An equipment tray inside a dry hull is held from one end only, by a pair of these girders on a bulkhead. Two a year.

Datum: the bulkhead's face and the tray's underside. For each girder the bulkhead has two M5 threads on a vertical line, 12 mm above the underside and 27 mm below it. The tray is 3 mm sheet and begins 24 mm from the bulkhead. M4 screws come down through it 36, 115 and 231 mm out, in line with the M5 threads, and reach 9 mm below the underside. Under the tray the girder passes through notches 11 mm wide, with straight sides 19 mm deep. When the hull tube is drawn off, its weight and the tray's together load the pair with 160 N, 200 mm from the bulkhead.

The notches set the beam: 9 mm thick leaves 1 mm a side, and 19 mm deep uses all of their straight depth. It is milled from 6061 plate in one outline, then drilled and tapped from its edges. A bent sheet angle would need separate nuts for the tray's screws.

Each girder carries 80 N. The weakest section is at the first tray screw, where a hole 12.3 mm deep cuts the tray edge. The moment there is 80 × 164 = 13.1 N m, which gives about 38 MPa, far below yield.

At the bulkhead the beam grows into a foot 53 mm tall and 14 mm thick. It rises past the tray through the 24 mm gap, so the two M5 screws stand 39 mm apart and the upper one pulls with only about 340 N. Fillets of 3.5 mm ease the corners at the foot. The girder is 240 mm long, which leaves 9 mm beyond the last screw.

CAD program (FreeCAD, mm):

```python
"""Front girder, drawn upside down: y points down, and the tray's underside lies at y = TRAY_TOP. The bulkhead's face is x = 0, and the girder runs from it toward -x.
Two carry the front tray: its weight and the hull tube's together stress them to 38 MPa."""

import FreeCAD as App
import Part
from FreeCAD import Vector
from math import radians, tan

MID_FORE = 920
WEB = 20
TRAY_TOP = -22
GIRDER_T = 9
GIRDER_H = 19
GIRDER_FOOT = 14
GIRDER_FILLET = 3.5
GIRDER_SCREW_ZS = (-34, 5)
FRONT_GIRDER_END = 1180
FRONT_GIRDER_SCREW_XS = (976, 1055, 1171)
PITCH = {3: 0.5, 4: 0.7, 5: 0.8, 6: 1, 8: 1.25}
CLEARANCE = {3: 3.4, 4: 4.5, 5: 5.5, 6: 6.6, 8: 9}
X, Y, Z = Vector(1, 0, 0), Vector(0, 1, 0), Vector(0, 0, 1)


def passing(at, along, screw, depth):
    """A clearance hole right through."""
    return Part.makeCylinder(CLEARANCE[screw] / 2, depth + 0.6, at - along * 0.3, along)


def tapped(at, along, screw, length):
    """A blind tapped hole: length is that of its thread."""
    pitch = PITCH[screw]
    r = round(screw - pitch, 1) / 2
    depth = length + 3 * pitch
    thread = Part.makeCylinder(screw / 2, length + 0.3, at - along * 0.3, along)
    bore = Part.makeCylinder(r, depth, at, along)
    tip = Part.makeCone(r, 0, r / tan(radians(59)), at + along * depth, along)
    return thread.multiFuse([bore, tip])


FRONT_WEB = MID_FORE + WEB
FRONT_GIRDER_L = FRONT_GIRDER_END - FRONT_WEB
FRONT_GIRDER_TRAY_HOLES = [tapped(Vector(FRONT_WEB - x, TRAY_TOP, GIRDER_T / 2), Y, 4, 10.2) for x in FRONT_GIRDER_SCREW_XS]
GIRDER_FOOT_HOLES = [passing(Vector(-GIRDER_FOOT, z, GIRDER_T / 2), X, 5, GIRDER_FOOT) for z in GIRDER_SCREW_ZS]
length = FRONT_GIRDER_L
holes = FRONT_GIRDER_TRAY_HOLES

top, (low, high) = TRAY_TOP + GIRDER_H, GIRDER_SCREW_ZS
points = [(0, low - 7), (0, high + 7), (-GIRDER_FOOT, high + 7), (-GIRDER_FOOT, top), (-length, top), (-length, TRAY_TOP), (-GIRDER_FOOT, TRAY_TOP),
          (-GIRDER_FOOT, low - 7)]
outline = Part.makePolygon([Vector(x, y, 0) for x, y in points + points[:1]])
girder = Part.Face(outline).extrude(Z * GIRDER_T)

# The upright edges where the girder meets its foot
corners = []
for e in girder.Edges:
    c = e.CenterOfMass
    if abs(c.x + GIRDER_FOOT) < 0.01 and TRAY_TOP - 1 < c.y < top + 1 and abs(c.z - GIRDER_T / 2) < 0.01:
        corners.append(e)
girder = girder.makeFillet(GIRDER_FILLET, corners)

for hole in holes + GIRDER_FOOT_HOLES:
    girder = girder.cut(hole)

result = girder.removeSplitter()
Part.show(result)
```
